Design the guard and motor mount for one rotor of a 75 g flying toy car.

- Datum: the rotor axis, at the motor's front face.
- Motor: can 8.0 x 20 mm, pressed in from above and replaceable. Its two 0.8 mm leads leave the rear end and already carry a plug 4.25 mm wide.
- Propeller: tip radius 22.9 mm. The tips run 3.5 mm above the datum, the inner blades 2 mm above.
- Frame: a flat wall about 1 mm thick, parallel to the axis and 28 mm from it. Its slot is 4.5 mm wide and runs from 1.05 to 12.15 mm below the datum. The leads go through it.
- The floor is 30 mm below the datum.
- The same part fits four places; in two it leans 45 degrees in the wall's plane.
- Loads: 0.3 N thrust; 1.5 mN m, or 4.8 with the rotor blocked; crashes of up to 0.63 J, in which it may bend but not shatter.
- It is changed without tools. 400,000 a year.

A guard that must bend and not shatter suits polypropylene, and 400,000 a year suits injection moulding. Every undercut is reached through a slot, so the mould needs no slides.

The ring is 50 mm across and 14 mm high, 1 mm thick at its lower rim and 0.6 mm at its upper one. Its outer face stands about 2 mm outside the blade tips and its inner face 1.2 mm. The tips' upper edges run 12.2 mm above its lower rim, so it covers them by 1.8 mm. A ring 10.5 mm high would save 0.3 g, but it would end 0.6 mm below the tips, and a finger from the side could reach them over its rim. Two spokes and a hollow arm carry the pod.

Four ribs, 7.92 mm across, grip the 8.0 mm can above a ledge. A hook on a slit tab snaps over its shoulder; the hook's 35 degree ramp lets a driver, pushed in through the foot slots, drive a worn motor out.

A slit, 1.2 mm wide at its narrowest, runs the pod's whole length, so leads are laid in sideways with their plug on. Ribs 1.5 mm apart pinch the pair in the arm.

The arm's sides run on as two barbed prongs, freed by pinching. Two sprung feet, 12 mm apart, press on the wall and take up the barbs' play.

The model, in build123d:

```python
"""Duct. z = 0 is its lower rim, 7.6 mm below the datum at the motor's front face; +x points to the frame's wall."""

import math
from build123d import *

SIDES = (-1, 1)
UP = (Align.CENTER, Align.CENTER, Align.MIN)
DOWN = (Align.CENTER, Align.CENTER, Align.MAX)
DRAFT = 0.6
ROOT_ROUND = 0.4
ROTOR_X = 42.5
MOTOR_D = 8
MOTOR_L = 20
MOTOR_Z = 7.6  # its front face, above the duct's lower rim
RING_R, RING_H, RING_WALL, RING_DRAFT = 25, 14, 1, 0.9  # it covers the blade tips, whose upper edges run at 12.2
COLLAR_R, COLLAR_TOP, POD_R, POD_DEPTH, POD_FLOOR = 5.2, 8.7, 5.6, 15.8, 0.9
POD_BORE, POD_GRIP, POD_RIB_W, POD_LEDGE_R = 8.24, 7.92, 0.65, 3.3  # four straight ribs in the drafted bore grip the can
HOOK_ANGLE, HOOK_R, HOOK_PLAY, HOOK_RAMP = 270, 3.65, 0.05, 35  # a hook snaps over the can's shoulder, and its ramp lets a worn motor out
TAB_W, TAB_L, TAB_SLIT = 2, 4.5, 1  # two slits free the tab that carries it
POD_SLOTS, POD_SLOT_W, POD_SLOT_TOP, POD_SLOT_R = 4, 2.6, -2.5, 2.8  # they bare the can's rim from below, where a driver pushes it out
LAY_IN_ANGLE, LAY_IN_W = 90, 1.2  # this slot runs on through the collar, so that the leads are laid in and the plug stays outside
SPOKE_ANGLES, SPOKE_ROOT_T, SPOKE_TIP_T = (120, 240), 1.6, 1
SPOKE_DEPTH, SPOKE_KNEE, SPOKE_RISE = 4.5, 15.7, 4.5
ARM_W, ARM_DEPTH, ARM_WALL = 4.4, 6.2, 0.9  # a channel for the motor's leads
PINCH_X, PINCH_GAP, PINCH_R = (11, 22), 1.5, 0.65  # ribs in it pinch the pair
PRONG_LOW, PRONG_HIGH = -4.5, 6.5  # the arm's webs run on as snap prongs
BARB, BARB_LEAD, BARB_REACH, HEEL_PLAY = 0.4, 1.8, 1.0, 0.15  # the barbs reach through the frame's drafted wall
FOOT_Y, FOOT_T, FOOT_H, FOOT_TIGHT = 6, 1, 8, 0.03  # two ribs, sprung by the ring, press on the frame and take up the barbs' play
FRAME_HALF = 14.5
SOCKET_PLAY = 0.05


def slope(degrees):
    return math.tan(math.radians(degrees))


def both_sides(half):
    """A closed outline from its right half."""
    return [*half, *((-p[0], *p[1:]) for p in reversed(half) if p[0])]


def rounded_outline(corners):
    """A face through corners (x, y, radius)."""
    with BuildSketch(mode=Mode.PRIVATE) as outline:
        Polygon(*[c[:2] for c in corners], align=None)
        for x, y, radius in corners:
            if radius:
                fillet(outline.vertices().sort_by_distance((x, y, 0))[0], radius)
    return outline.sketch.face()


def tapered(width, length, z0, z1, draft, at=(0, 0), corner=0.0):
    """A block of width x length at z0 that narrows toward z1."""
    less = 2 * abs(z1 - z0) * slope(draft)
    ends = []
    for z, w, l in ((z0, width, length), (z1, width - less, length - less)):
        ends.append(Pos(*at, z) * rounded_outline(both_sides([(w / 2, l / 2, corner), (w / 2, -l / 2, corner)])).outer_wire())
    return Solid.make_loft(ends, ruled=True)


WALL_OUT = ROTOR_X - FRAME_HALF  # the frame's side, from the rotor axis
BARB_X = WALL_OUT + BARB_REACH


def pod_bore():
    """The motor's seat, with a lead-in and a ledge; the leads turn in the room below it."""
    seat, floor = MOTOR_Z - MOTOR_L, POD_FLOOR - POD_DEPTH
    mouth = POD_BORE / 2 + (COLLAR_TOP - seat) * slope(DRAFT)
    with BuildPart(mode=Mode.PRIVATE) as rib:
        with BuildSketch(Plane.XZ):
            Polygon((POD_GRIP / 2, MOTOR_Z - 1.2), (mouth + 0.1, MOTOR_Z - 0.2), (mouth + 0.1, seat), (POD_GRIP / 2, seat), align=None)
        extrude(amount=POD_RIB_W, both=True)
        add(Pos(0, 0, seat) * leaning((0, POD_R, 0, POD_RIB_W), 0, MOTOR_L), mode=Mode.INTERSECT)
    with BuildPart(mode=Mode.PRIVATE) as hook:
        with BuildSketch(Plane.XZ):
            Polygon((HOOK_R, hook_under(HOOK_R)), (mouth + 0.1, hook_under(mouth + 0.1)), (mouth + 0.1, COLLAR_TOP), (MOTOR_D / 2 + 0.1, COLLAR_TOP), (HOOK_R, hook_under(HOOK_R) + 0.2), align=None)
        extrude(amount=TAB_W / 2, both=True)
    with BuildPart(mode=Mode.PRIVATE) as bore:
        with BuildSketch(Plane.XZ.rotated((0, 0, 180 / POD_SLOTS))):
            Polygon((0, floor), (POD_LEDGE_R - 0.1, floor), (POD_LEDGE_R, seat), (POD_BORE / 2, seat), (mouth, COLLAR_TOP), (mouth, COLLAR_TOP + 1), (0, COLLAR_TOP + 1), align=None)
        revolve(axis=Axis.Z)
        add([rib.part.rotate(Axis.Z, (k + 0.5) * 360 / POD_SLOTS) for k in range(POD_SLOTS)], mode=Mode.SUBTRACT)
        add(hook.part.rotate(Axis.Z, HOOK_ANGLE), mode=Mode.SUBTRACT)
    return bore.part


def hook_under(radius):
    """The height of the hook's ramp."""
    return MOTOR_Z + HOOK_PLAY - (radius - HOOK_R) * slope(HOOK_RAMP)


def hook_core():
    """The room under the hook, which reaches up from the slot below it."""
    foot, back = -POD_DEPTH - 1, POD_BORE / 2 + 0.25
    more, width = (MOTOR_Z - foot) * slope(DRAFT), TAB_W + 0.2
    ends = [Wire.make_polygon([(x0, -half, z0), (x1, -half, z1), (x1, half, z1), (x0, half, z0)])
            for z0, z1, x0, x1, half in ((foot, foot, POD_LEDGE_R - 0.4, back + more, width / 2 + more), (hook_under(HOOK_R), hook_under(back), HOOK_R, back, width / 2))]
    return Solid.make_loft(ends, ruled=True).rotate(Axis.Z, HOOK_ANGLE)


def leaning(plan, z0, z1):
    """A wall over plan, a strip (x0, x1, y, thickness), that thins from z = 0 toward z0 and z1."""
    x0, x1, y, thick = plan
    levels = sorted({z0, z1} | ({0} if z0 < 0 < z1 else set()))
    right = [(y + thick / 2 - abs(z) * slope(DRAFT), z) for z in levels]
    left = [(2 * y - v, z) for v, z in reversed(right)]
    return Solid.extrude(Face(Wire.make_polygon([(x0, v, z) for v, z in right + left])), (x1 - x0, 0, 0))


lean, inner = slope(DRAFT), RING_R - RING_WALL
mid, land = RING_R - RING_WALL / 2, inner - ROOT_ROUND - 0.2
with BuildPart() as spoke:
    with BuildSketch(Plane.XZ):
        Polygon((COLLAR_R, 0), (COLLAR_R, -SPOKE_DEPTH), (SPOKE_KNEE, -SPOKE_DEPTH), (land, 0), (mid, 0), (mid, SPOKE_RISE), (land, SPOKE_RISE), (SPOKE_KNEE, 0), align=None)
    extrude(amount=SPOKE_ROOT_T, both=True)
    plan = [(COLLAR_R - 1, SPOKE_ROOT_T / 2), (RING_R, SPOKE_TIP_T / 2)]
    loft([Face(Wire.make_polygon([(x, way * (half - abs(z) * lean), z) for way in SIDES for x, half in plan[::way]])) for z in (-SPOKE_DEPTH - 1, 0, SPOKE_RISE + 1)],
         ruled=True, mode=Mode.INTERSECT)
with BuildPart() as prong:
    web_y, tip = (ARM_W - ARM_WALL) / 2, BARB_X + BARB_LEAD
    add(leaning((mid - 0.2, tip, web_y, ARM_WALL), PRONG_LOW, PRONG_HIGH))
    barbs = [Pos(0, -abs(z) * lean, z) * Face(Wire.make_polygon([(BARB_X + abs(z) * lean, web_y), (tip, web_y), (tip, ARM_W / 2 - 0.1), (BARB_X + 0.4, ARM_W / 2 + BARB + SOCKET_PLAY),
                                                                (BARB_X + abs(z) * lean, ARM_W / 2 + BARB + SOCKET_PLAY)])) for z in (PRONG_LOW, 0, PRONG_HIGH)]
    loft(barbs, ruled=True)
    with BuildSketch(Plane.XZ):  # lead-in
        for z, way in ((PRONG_LOW, 1), (PRONG_HIGH, -1)):
            Polygon((tip - 1, z), (tip, z), (tip, z + way * 0.5), align=None)
    extrude(amount=ARM_W, both=True, mode=Mode.SUBTRACT)
    add(leaning((mid - 0.2, WALL_OUT - HEEL_PLAY, web_y, ARM_WALL), -ARM_DEPTH, 0))  # a heel that meets the frame in a hard landing
with BuildPart() as duct:
    with BuildSketch(Plane.XZ):
        Polygon((inner, 0), (RING_R, 0), (RING_R - RING_H * lean, RING_H), (inner + RING_H * slope(RING_DRAFT), RING_H), align=None)
        Polygon((0, COLLAR_TOP), (0, -POD_DEPTH), (POD_R - 0.6, -POD_DEPTH), (POD_R - POD_DEPTH * lean, 0.5 - POD_DEPTH), (POD_R, 0), (COLLAR_R, 1.2), (COLLAR_R - COLLAR_TOP * lean, COLLAR_TOP), align=None)
    revolve(axis=Axis.Z)
    add([spoke.part.rotate(Axis.Z, angle) for angle in SPOKE_ANGLES])
    roots = [e for e in duct.edges(Select.NEW) if abs((e % 0.5).Z) > 0.99]
    fillet(roots, ROOT_ROUND)
    add(leaning((COLLAR_R - 0.5, RING_R - 0.3, 0, ARM_W), -ARM_DEPTH, 0))
    add([prong.part, prong.part.mirror(Plane.XZ)])
    add([leaning((math.sqrt(mid ** 2 - FOOT_Y ** 2), WALL_OUT + FOOT_TIGHT, side * FOOT_Y, FOOT_T), 0, FOOT_H) for side in SIDES])
    foot, radial = -POD_DEPTH - 1, (POD_SLOT_R + POD_R / 2, 0)
    for angle in range(360 // POD_SLOTS, 360, 360 // POD_SLOTS):
        add(tapered(POD_R, POD_SLOT_W + 0.3, foot, 0 if angle == LAY_IN_ANGLE else POD_SLOT_TOP, DRAFT, at=radial).rotate(Axis.Z, angle), mode=Mode.SUBTRACT)
    # the fourth slot runs on into the arm
    with BuildPart(mode=Mode.PRIVATE) as channel:
        add(tapered(2 * RING_R, POD_SLOT_W + 0.3, foot, -ARM_WALL, DRAFT, at=(POD_SLOT_R + RING_R, 0)))
        with Locations(*[(x, side * (PINCH_GAP / 2 + PINCH_R), -ARM_WALL) for x in PINCH_X for side in SIDES]):
            Cone(PINCH_R - 0.1, PINCH_R, ARM_DEPTH - ARM_WALL, align=DOWN, mode=Mode.SUBTRACT)
    add(channel.part, mode=Mode.SUBTRACT)
    # the leads pass from the lay-in slit to that slot under the wall between them, which ends at the motor's seat
    with BuildPart(mode=Mode.PRIVATE) as passage:
        add(tapered(POD_R + 1, POD_R + 1, foot, MOTOR_Z - MOTOR_L, DRAFT, at=((POD_R + 1) / 2, (POD_R + 1) / 2)))
        with Locations((0, 0, foot)):
            Cone(POD_SLOT_R + 0.1, POD_SLOT_R + 0.2, POD_DEPTH / 2, align=UP, mode=Mode.SUBTRACT)
    add(passage.part, mode=Mode.SUBTRACT)
    add(tapered(POD_R, LAY_IN_W + 0.2, COLLAR_TOP + 1, 0, DRAFT, at=radial).rotate(Axis.Z, LAY_IN_ANGLE), mode=Mode.SUBTRACT)
    for side in SIDES:
        slit = tapered(POD_R, TAB_SLIT + 0.1, COLLAR_TOP + 1, COLLAR_TOP - TAB_L, DRAFT, at=(radial[0], side * (TAB_W + TAB_SLIT) / 2))
        add(slit.rotate(Axis.Z, HOOK_ANGLE), mode=Mode.SUBTRACT)
    add([pod_bore(), hook_core()], mode=Mode.SUBTRACT)

result = duct.part
```
